Please design the foot of a six-axis robot arm; we need 1,000 a year. Datum: centre of the table face, z up.

Table: a Ø200 plate, four M10 bolts on radius 78 at 45°, 135°, 225° and 315°, tightened from above, and two Ø6 pins on radius 80 at 0° and 180°.

Top: a Ø116 ring sits at z 68. It has a Ø52 pilot 3 deep, eight M5 screws on radius 36 from 22.5° that reach 8.8 into your part, and a Ø3 dowel on radius 50 at 0°.

At 90°, z 30, comes a connector with an M20×1.5 thread and a Ø26 collar. Its leads need a slack loop inside and leave through the pilot. A 3 mm cover on 1.5 mm foam closes the underside, with four M3 screws on radius 62 at the bolts' angles, and must not touch the table.

Loads: 160 Nm tipping, 181 Nm twisting. IP54, beside people.

The slack loop asks for a hollow foot, and 1,000 a year suits a gravity die casting in A356, machined at its seats and painted. The outside is a cone from Ø180 at the table to Ø119 under the ring, so it draws from the die.

Four open pockets with 2° draft let the M10 bolts in from above, onto floors 11 mm thick. Tipping straight toward one bolt pulls the opposite one with only 160 Nm / 0.156 m = 1.0 kN. The deck is 10 mm thick, which gives the M5 screws their 8.8 mm of thread.

Underneath, the cover lies in a recess 3.5 mm deep, so it stays 0.5 mm off the table. A second step, 1 mm deeper, squeezes the foam by a third. Pads round the bolts and pins stay at table height, so the bolts clamp metal on metal. The connector gets a flat Ø28 face, sunk square into the cone, for its collar to seal on.

The model, in CadQuery:

```python
"""Base."""

import math
import cadquery as cq

PITCH = {2: 0.4, 3: 0.5, 4: 0.7, 5: 0.8, 6: 1}
CLEARANCE = {2: 2.4, 3: 3.4, 4: 4.5, 5: 5.5, 10: 11}
base_r, base_rim, base_top_r, base_height = 90, 4, 59.5, 68
base_wall, base_deck = 9, 10
bolt_r, bolt_angles, pocket_r, pocket_floor = 78, (45, 135, 225, 315), 14.5, 11
locating_r, locating_d, locating_depth = 80, 6, 8
base_pilot_r = 26
base_screw_r = 36
base_screws = 8
inlet_z, inlet_thread, inlet_face, inlet_sink = 30, (20, 1.5), 28, 1.6  # the connector at the back
cover_seat, gasket_bed, recess_corner = (85.5, 11, 6, 3.5), (83.5, 19, 8, 4.5), 5.5
cover_screw_r = 62
base_dowel_r = 50
cast_draft = 2
dowel_d = 3
dowel_seat = 6


def sin(degrees):
    return math.sin(math.radians(degrees))


def cos(degrees):
    return math.cos(math.radians(degrees))


def tan(degrees):
    return math.tan(math.radians(degrees))


def polar(r, angle):
    return (r * cos(angle), r * sin(angle))


def circle_of(r, angles):
    """Points on a bolt circle; a number stands for so many at even steps, off the x axis."""
    if isinstance(angles, int):
        angles = [(k + 0.5) * 360 / angles for k in range(angles)]
    return [polar(r, a) for a in angles]


def facing_up(z, x=0):
    return cq.Workplane("XY", origin=(x, 0, z))


def turned_over(z):
    return cq.Workplane(cq.Plane(origin=(0, 0, z), xDir=(1, 0, 0), normal=(0, 0, -1)))


def half(*corners):
    """A half section, as (r, z) corners, revolved about z."""
    return cq.Workplane("XZ").polyline(corners).close().revolve(360, (0, 0, 0), (0, 1, 0))


def drill(places, d, depth):
    """A hole down from each current place."""
    return places.circle(d / 2).extrude(-depth, combine=False)


def tap(places, d, depth):
    """A blind thread down from each current place, with its core hole two pitches deeper."""
    return drill(places, d, depth).union(drill(places, d - PITCH[d], depth + 2 * PITCH[d]))


def ream(places, d, depth):
    """A blind H7 hole down from each current place, with the drilled hole a little deeper."""
    return drill(places, d, depth).union(drill(places, d - 0.2, depth + 0.6))


def drafted_slot(at, angle, r, length, low, high, draft):
    """A prism with a round end at radius "at" that runs outward at angle; it widens from low to high by draft."""
    narrow = 2 * r
    wide = 2 * (r + (high - low) * tan(draft))
    return (
        cq.Workplane("XY", origin=(*polar(at + length / 2, angle), low))
        .slot2D(length + narrow, narrow, angle)
        .workplane(offset=high - low)
        .slot2D(length + wide, wide, angle)
        .loft()
    )


def base_cone_r(z):
    return base_r + (base_top_r - base_r) * (z - base_rim) / (base_height - base_rim)


def inlet_place(sink=inlet_sink):
    """The connector's seat, square to the cone at the back."""
    lean = math.degrees(math.atan((base_r - base_top_r) / (base_height - base_rim)))
    seat = cq.Plane(origin=(0, base_cone_r(inlet_z), inlet_z), xDir=(1, 0, 0), normal=(0, cos(lean), sin(lean)))
    return cq.Workplane(seat).workplane(offset=-sink)


def base_outside():
    base = half((0, 0), (base_r + base_rim * tan(cast_draft), 0), (base_r, base_rim),
                (base_top_r, base_height), (0, base_height))
    base = base.edges("%CIRCLE").edges(">>Z[1]").fillet(3)
    for angle in bolt_angles:
        pocket = drafted_slot(bolt_r, angle, pocket_r, 30, pocket_floor, base_height + 5, cast_draft)
        base = base.cut(pocket.faces("<Z").edges().fillet(2))
    return base


def base_room():
    """The hollow under the deck, round the bolt pockets and the locating bosses"""
    inset, under = base_wall * 1.1, base_height - base_deck
    room = half((0, -5), (base_r - inset + 0.5, -5), (base_r - inset, base_rim), (base_cone_r(under) - inset, under), (0, under))
    room = room.faces(">Z").edges().fillet(4)
    for angle in bolt_angles:
        room = room.cut(drafted_slot(bolt_r, angle, pocket_r + base_wall - 1, 30, -6, base_height, cast_draft))
    for angle in (0, 180):
        room = room.cut(drafted_slot(locating_r, angle, gasket_bed[2] + 3, 20, -6, base_height, cast_draft))
    return room


def recess_outline(step):
    """A step of the recess under the base"""
    r, bolt_pad, locating_pad, _ = step
    return (
        cq.Sketch()
        .circle(r)
        .parray(bolt_r, bolt_angles[0], 360, len(bolt_angles))
        .circle(bolt_pad, mode="s")
        .reset()
        .parray(locating_r, 0, 360, 2)
        .circle(locating_pad, mode="s")
        .reset()
        .vertices()
        .fillet(recess_corner)
        .reset()
    )


def cover_screws(z):
    return turned_over(z).pushPoints(circle_of(cover_screw_r, bolt_angles))


base = base_outside().cut(base_room())
base = base.cut(drill(facing_up(base_height), 2 * base_pilot_r, base_deck + 1))
base = base.cut(drill(facing_up(pocket_floor).pushPoints(circle_of(bolt_r, bolt_angles)), CLEARANCE[10], pocket_floor))
base = base.cut(drill(facing_up(base_height).pushPoints(circle_of(base_screw_r, base_screws)), 5, base_deck + 1))
base = base.cut(ream(turned_over(0).pushPoints(circle_of(locating_r, (0, 180))), locating_d, locating_depth))
base = base.cut(ream(facing_up(base_height, base_dowel_r), dowel_d, dowel_seat))
for step in (cover_seat, gasket_bed):
    base = base.cut(cq.Workplane("XY").placeSketch(recess_outline(step)).extrude(step[3]))
base = base.cut(tap(cover_screws(cover_seat[3]), 3, 6))
base = base.cut(inlet_place().circle(inlet_face / 2).extrude(5))
base = base.cut(drill(inlet_place(), inlet_thread[0], 2 * base_wall))

result = base
```
